- Keeps mud from a wheel off the body, motor and sensors of a forest robot.
- Datum: x and y from the robot's middle, z from the ground.
- Tyre: 320 mm across, axle at x 310, z 160, from y 230 to 338.
- An upright motor, 76 mm across, passes through at x 350, y 148.5.
- Body faces: y 100 beyond x 250, y 210 from there to x 115, y 298 further in.
- Fixings, all M5: a post stands on the fender at x 338, y 258, z 375; a bar's top slot at x 97, y 308, z 280; a bracket under it, sloping at 45 degrees through x 176.6, z 313.4 and rising with x, with holes at y 232 and 302.
- Load: its own weight and 1 kg of mud, at 2 g.
- Brush, stones, rain. 40 a year of this hand.

Three fixings at different heights give the line: a level top at z 375, a 45 degree slope down to the bracket, and a flat foot on the bar at z 280. I add a tip beyond x 400 that drops 29 mm, to catch mud that the tyre throws toward that end. That makes three bends of 45 degrees in one sheet. The tyre keeps 43 mm to the slope and 53 mm to the top, room for clods.

The material is 2.28 mm 5052-H32, laser cut, bent and powder coated. With mud the load is only about 26 N, so the thickness serves against knocks.

The inner edge follows the body with a gap of 1.5 mm. A 79 mm wide notch, open toward the body, clears the motor by the same 1.5 mm, so the fender slides on from the side. The notch's edge at x 389.5 also sets the place of the tip's bend, since a die 16 mm wide needs 8 mm of sheet on each side. At x 395 the bend would have only 5.5 mm there, and wouldn't come out clean; at x 400 it has 10.5 mm. The sheet ends at y 320 and x 429, which leaves 18 mm of tyre uncovered at the side and 41 mm at the end. The corners at the tip are rounded to 5 mm, so that brush slides off.

The model, in FreeCAD:

```python
"""Left fender. For the front left and the rear right corner; z counts from its top."""

import math
import FreeCAD as App
import Part
from FreeCAD import Vector

SHEET_T = 2.28  # aluminium sheet
DRIVE_PLATE_T = 9.53  # aluminium plate
BEND_R = 2.5  # inside radius
CLEAR = {5: 5.5}  # clearance holes
NOSE_Y = 100
MAIN_X, MAIN_Y = 250, 210  # main body
BOX_X, BOX_Y = 115, 298  # side boxes
SMALL_BAR = 20
RAIL_Y = 258
FENDER_TOP, FENDER_Y, FENDER_GAP, FENDER_T = 375, 320, 1.5, SHEET_T
FENDER_FLAT = (235, 400)  # x of the two bends on top; the outer one leaves the die 10.5 mm of sheet beside the motor notch
FENDER_TIP, FENDER_FOOT_X = 29, 85  # the tip drops as far as it reaches
MOTOR_NOTCH = 79
STEP_TOP = 280
FOOT_SCREW_X = 97
STAY_X = 175
STAY_SCREWS = (22, 92)  # from the wall
FENDER_POST_X = 338
CENTRES = 40
CASE_W = 78
AXLE_X = 310
CASE_Y = NOSE_Y + DRIVE_PLATE_T
WORM_AT = CASE_W / 2
MOTOR_X, MOTOR_Y = AXLE_X + CENTRES, CASE_Y + WORM_AT


def outline(corners):
    """A flat face through corners (x, y) or (x, y, radius)."""
    points = [Vector(c[0], c[1], 0) for c in corners]
    stops = []
    for k, corner in enumerate(corners):
        point = points[k]
        radius = corner[2] if len(corner) == 3 else 0
        if not radius:
            stops.append((point,))
            continue
        back = (points[k - 1] - point).normalize()
        ahead = (points[(k + 1) % len(points)] - point).normalize()
        half = back.getAngle(ahead) / 2
        reach = radius / math.tan(half)
        middle = point + (back + ahead).normalize() * (radius / math.sin(half) - radius)
        stops.append((point + back * reach, middle, point + ahead * reach))
    edges = []
    for last, stop in zip(stops[-1:] + stops, stops):
        edges.append(Part.LineSegment(last[-1], stop[0]).toShape())
        if len(stop) == 3:
            edges.append(Part.Arc(*stop).toShape())
    return Part.Face(Part.Wire(edges))


def folded(points, t):
    """The section of a bent sheet: one face runs through the points, and the metal lies to its left."""
    points = [Vector(x, y, 0) for x, y in points]
    ways = [(q - p).normalize() for p, q in zip(points, points[1:])]
    near, far = [], []
    for k, point in enumerate(points):
        before, after = ways[max(k - 1, 0)], ways[min(k, len(ways) - 1)]
        other = point + Vector(0, 0, 1).cross(before + after) * (t / (1 + before.dot(after)))
        turn = before.cross(after).z
        r = 0 if abs(turn) < 1e-6 else BEND_R
        near.append((point.x, point.y, r and r + t * (turn > 0)))
        far.append((other.x, other.y, r and r + t * (turn < 0)))
    return outline(near + far[::-1])


drop = FENDER_TOP - STEP_TOP - FENDER_T
inner, outer = FENDER_FLAT
nose, main, box = NOSE_Y + FENDER_GAP, MAIN_Y + FENDER_GAP, BOX_Y + FENDER_GAP

section = folded([(outer + FENDER_TIP, -FENDER_TIP), (outer, 0), (inner, 0), (inner - drop, -drop), (FENDER_FOOT_X, -drop)], FENDER_T)
section.Placement = App.Placement(Vector(0, FENDER_Y, 0), App.Rotation(Vector(1, 0, 0), 90))
fender = section.extrude(Vector(0, nose - FENDER_Y, 0))

round_the_body = outline([(0, 0), (MAIN_X + FENDER_GAP, 0), (MAIN_X + FENDER_GAP, main, 3), (BOX_X + FENDER_GAP, main), (BOX_X + FENDER_GAP, box, 3), (0, box)])

# motor notch, open towards the nose
left, right = MOTOR_X - MOTOR_NOTCH / 2, MOTOR_X + MOTOR_NOTCH / 2
sides = Part.makePolygon([Vector(left, MOTOR_Y, 0), Vector(left, 0, 0), Vector(right, 0, 0), Vector(right, MOTOR_Y, 0)])
end = Part.Arc(Vector(right, MOTOR_Y, 0), Vector(MOTOR_X, MOTOR_Y + MOTOR_NOTCH / 2, 0), Vector(left, MOTOR_Y, 0))
notch = Part.Face(Part.Wire(sides.Edges + [end.toShape()]))

cuts = [face.extrude(Vector(0, 0, -FENDER_TOP)) for face in (round_the_body, notch)]
for x, y in [(FENDER_POST_X, RAIL_Y), (FOOT_SCREW_X, BOX_Y + SMALL_BAR / 2)]:
    cuts.append(Part.makeCylinder(CLEAR[5] / 2, FENDER_TOP, Vector(x, y, -FENDER_TOP)))

# stay screws, square to the slope
up = Vector(-1, 0, 1).normalize()
for y in STAY_SCREWS:
    under = Vector(STAY_X, MAIN_Y + y, STAY_X - inner) - up * FENDER_T
    cuts.append(Part.makeCylinder(CLEAR[5] / 2, 4 * FENDER_T, under - up * (2 * FENDER_T), up))

for tool in cuts:
    fender = fender.cut(tool)

tip_corners = [e for e in fender.Edges if abs(e.Length - FENDER_T) < 0.01 and e.CenterOfMass.x > outer + FENDER_TIP / 2]
fender = fender.makeFillet(5, tip_corners)

result = fender
Part.show(result)
```
